Inside a machine cabinet, a steel mounting plate with all the switchgear stands upright on two posts. Design the post; both are the same.
- It is welded to the cabinet's floor and has no other support.
- The plate, 450 x 880 x 3 mm, screws flat against its rear face with three M6 screws, at 105, 530 and 955 mm above the floor.
- Plate and gear weigh about 30 kg, and the devices stand up to 140 mm out from the plate.
- Moving the machine on forks can jolt it by 1 g from front to rear.
- Clear height under the lid: 1040 mm.
- The screws go in from the plate's side only.

Yearly need: 120.

A post fixed only at its foot has to be stiff in the direction in which the plate would rock. I use 60 x 40 x 4 mm box tube in S235, with the 60 mm side running front to rear.

Each post carries 15 kg. A 1 g jolt is 147 N at about 530 mm, or 78 Nm; the devices' overhang adds some 10 Nm. With a section modulus of about 10,700 mm³ that is under 10 N/mm² at the floor.

The 4 mm wall takes M6 threads directly, with four full turns, so no nuts are needed inside the closed tube. The post is sawn to 995 mm, which leaves 40 mm above the top screw and stays below the lid. Three holes are then drilled and tapped in one face.

The part in FreeCAD (millimetres):

```python
"""Panel post. It stands on the cabinet's floor at z = 155, so heights above the floor are z - 155; +y is the rear."""

import FreeCAD as App
import Part
from FreeCAD import Vector

BASE_TOP = 145
TUBE = (60, 40, 4)
FLOOR = 10
POST_X = (395, 825)
POST_TOP = 1150
PLATE_AT = (610, 685)
PLATE_SCREWS = [(x - PLATE_AT[0], v) for x in POST_X for v in (-425, 0, 425)]


def drill(shape, d, points, way, depth):
    return shape.cut([Part.makeCylinder(d / 2, depth, p, way) for p in points])


def prism(span, wide, high, radius):
    """A rectangle with rounded corners, extruded along z."""
    low, top = span
    box = Part.makeBox(wide, high, top - low, Vector(-wide / 2, -high / 2, low))
    corners = [e for e in box.Edges if abs(e.BoundBox.ZLength - (top - low)) < 0.01]
    return box.makeFillet(radius, corners)


def box_tube(span, wide, high):
    outer = prism(span, wide, high, 1.5 * TUBE[2])
    inner = prism(span, wide - 2 * TUBE[2], high - 2 * TUBE[2], TUBE[2] / 2)
    return outer.cut(inner)


post = box_tube((BASE_TOP + FLOOR, POST_TOP), TUBE[1], TUBE[0])
post = drill(post, 6, [Vector(0, TUBE[0] / 2, PLATE_AT[1] + v) for _, v in PLATE_SCREWS[:3]], Vector(0, -1, 0), TUBE[2])

result = post
Part.show(result)
```
